In our servo a gear has to turn round a fixed tower that houses the motor's pinion. You design its wheel. The axis is the tower's; z = 0 is the toothed rim's underside.

The tower is 7.6 mm across and ends at z 4.45. On the pin above it sits an 11-tooth pinion, module 0.3, shift 0.5, with its lower end at z 4.5; its lowest 1.2 mm are turned down to 3.6 mm to carry your wheel. You are driven at 4.64:1 by another 11-tooth pinion, module 0.3, 20 degrees, shift 0.45, 9.25 mm away, with teeth from z -0.5 to 1.75. Above it on that axis is a pinion of 3.22 mm radius from z 1.8, then a large wheel from z 6.2 that passes over you. Below, another wheel ends at z -0.5.

Stall torque is 0.275 N m, speed 1,350 rpm, greased. 100,000 a year.

The teeth must be low, beside the driving pinion, and the hub high, above the tower. That makes a hat: a toothed brim 1.3 mm thick and a crown 5.7 mm high.

The brim has 51 teeth and is 15.5 mm across. It ends 0.5 mm under the 3.22 mm pinion, and the crown ends 0.5 mm under the large wheel. The crown is 10.6 mm outside, 0.7 mm clear of that pinion, and 8.4 inside, 0.4 mm clear of the tower.

The top is 1.2 mm thick, with a serrated hole that fits the pinion's turned-down teeth. Torque there is 0.275 N m / 1.65 mm = 167 N over 11 flanks of 0.28 mm² after the lead-ins, or 54 MPa if all share it.

It is turned from 420 stainless bar, broached, then hobbed on that hole so that the teeth run true to the pinion, and hardened.

CAD program (CadQuery, mm):

```python
"""Wheel 2. Hat-shaped: the crown covers the deck's tower."""

import math
import cadquery as cq

PIN_SPACING = 9.25
STAGE_2, STAGE_3 = (0.3, 11, 51, PIN_SPACING, 0.45, 0.04), (0.3, 11, 50, PIN_SPACING, 0.5, 0.02)
PRESSURE_ANGLE = 20
FACE_GAP = 0.5
HUB_PRESS, HUB_FLANK_PLAY = 0.02, 0.01  # each wheel is broached to the turned-down teeth of its pinion, and pressed on their tips up to the shoulder
END_CHAMFER = 0.2
HUB_MOUTH = 0.1
WHEEL_1_Z = 23.1
WHEEL_1_T = 1
WHEEL_2_Z, WHEEL_2_T, WHEEL_2_PILOT, PINION_2_STUB_D = WHEEL_1_Z + WHEEL_1_T + FACE_GAP, 1.3, 3, 3.6
WHEEL_3_Z = 30.8
CROWN_D, CROWN_H, CROWN_BORE, CROWN_T, CROWN_R = 10.6, WHEEL_3_Z - FACE_GAP - WHEEL_2_Z, 8.4, 1.2, 0.8


def polar(r, degrees):
    return r * math.cos(math.radians(degrees)), r * math.sin(math.radians(degrees))


def involute(angle):
    return math.tan(angle) - angle


def pinion_of(stage):
    """Module, teeth, shift and thinning."""
    return stage[0], stage[1], stage[4], 0


def wheel_of(stage):
    """The wheel takes the rest of the shift that the centre distance asks for, and all the backlash."""
    module, pinion_teeth, teeth, centres, shift, thinning = stage
    alpha, mean_teeth = math.radians(PRESSURE_ANGLE), (pinion_teeth + teeth) / 2
    working = math.acos(module * mean_teeth * math.cos(alpha) / centres)
    return module, teeth, round((involute(working) - involute(alpha)) * mean_teeth / math.tan(alpha) - shift, 2), thinning


def tip_radius(gear):
    module, teeth, shift, _ = gear
    return module * (teeth / 2 + 1 + shift)


def root_radius(gear):
    return tip_radius(gear) - 2.25 * gear[0]


def half_tooth(r, gear, angle=PRESSURE_ANGLE):
    """Half the angle that an involute tooth spans at radius r, in degrees."""
    module, teeth, shift, thinning = gear
    alpha = math.radians(angle)
    roll = math.acos(min(module * teeth / 2 * math.cos(alpha) / r, 1))
    at_pitch = (math.pi / 2 + 2 * shift * math.tan(alpha) - thinning / module) / teeth
    return math.degrees(at_pitch + involute(alpha) - involute(roll))


def gear_outline(gear, angle=PRESSURE_ANGLE):
    """An involute spur gear with a tooth on +x."""
    module, teeth, tip, root = *gear[:2], tip_radius(gear), root_radius(gear)
    start = max(root, module * teeth / 2 * math.cos(math.radians(angle)))
    middle = (start + tip) / 2
    foot, waist, crest = [half_tooth(r, gear, angle) for r in (start, middle, tip)]
    pitch = 360 / teeth
    outline = cq.Workplane("XY").moveTo(*polar(root, -foot))
    for centre in (k * pitch for k in range(teeth)):
        if start > root:
            outline = outline.lineTo(*polar(start, centre - foot))
        outline = (
            outline.threePointArc(polar(middle, centre - waist), polar(tip, centre - crest))
            .threePointArc(polar(tip, centre), polar(tip, centre + crest))
            .threePointArc(polar(middle, centre + waist), polar(start, centre + foot))
        )
        if start > root:
            outline = outline.lineTo(*polar(root, centre + foot))
        outline = outline.threePointArc(polar(root, centre + pitch / 2), polar(root, centre + pitch - foot))
    return outline.close()


def broach_outline(gear, stub_d, pilot_d):
    """Corners of the serrated hole that takes a pinion's turned-down teeth."""
    radii = (pilot_d / 2, (pilot_d + stub_d) / 4, (stub_d - HUB_PRESS) / 2)
    flank = [(r, half_tooth(r, gear) + math.degrees(HUB_FLANK_PLAY / r)) for r in radii]
    tooth = [(r, -half) for r, half in flank] + [(radii[-1], 0)] + flank[::-1]
    return [polar(r, k * 360 / gear[1] + a) for k in range(gear[1]) for r, a in tooth]


def hub_hole(gear, stub_d, pilot_d, mouth_z, end_z):
    """The serrated hole that takes a pinion's stub, countersunk at the face where that enters."""
    mouth_r = (stub_d + HUB_MOUTH) / 2
    sink = math.copysign(mouth_r - pilot_d / 2 + END_CHAMFER, end_z - mouth_z)
    countersink = (
        cq.Workplane("XZ")
        .polyline([(0, mouth_z), (mouth_r, mouth_z), (mouth_r - abs(sink), mouth_z + sink), (0, mouth_z + sink)])
        .close()
        .revolve(360, (0, 0, 0), (0, 1, 0))
    )
    return (
        cq.Workplane("XY", origin=(0, 0, mouth_z))
        .polyline(broach_outline(gear, stub_d, pilot_d))
        .close()
        .extrude(end_z - mouth_z)
        .union(countersink)
    )


crown = cq.Workplane("XY").circle(CROWN_D / 2).extrude(CROWN_H).faces(">Z").edges().fillet(CROWN_R)
bore = cq.Workplane("XY").circle(CROWN_BORE / 2).extrude(CROWN_H - CROWN_T)

result = (
    gear_outline(wheel_of(STAGE_2))
    .extrude(WHEEL_2_T)
    .union(crown)
    .cut(bore)
    .cut(hub_hole(pinion_of(STAGE_3), PINION_2_STUB_D, WHEEL_2_PILOT, CROWN_H, 0))
)
```
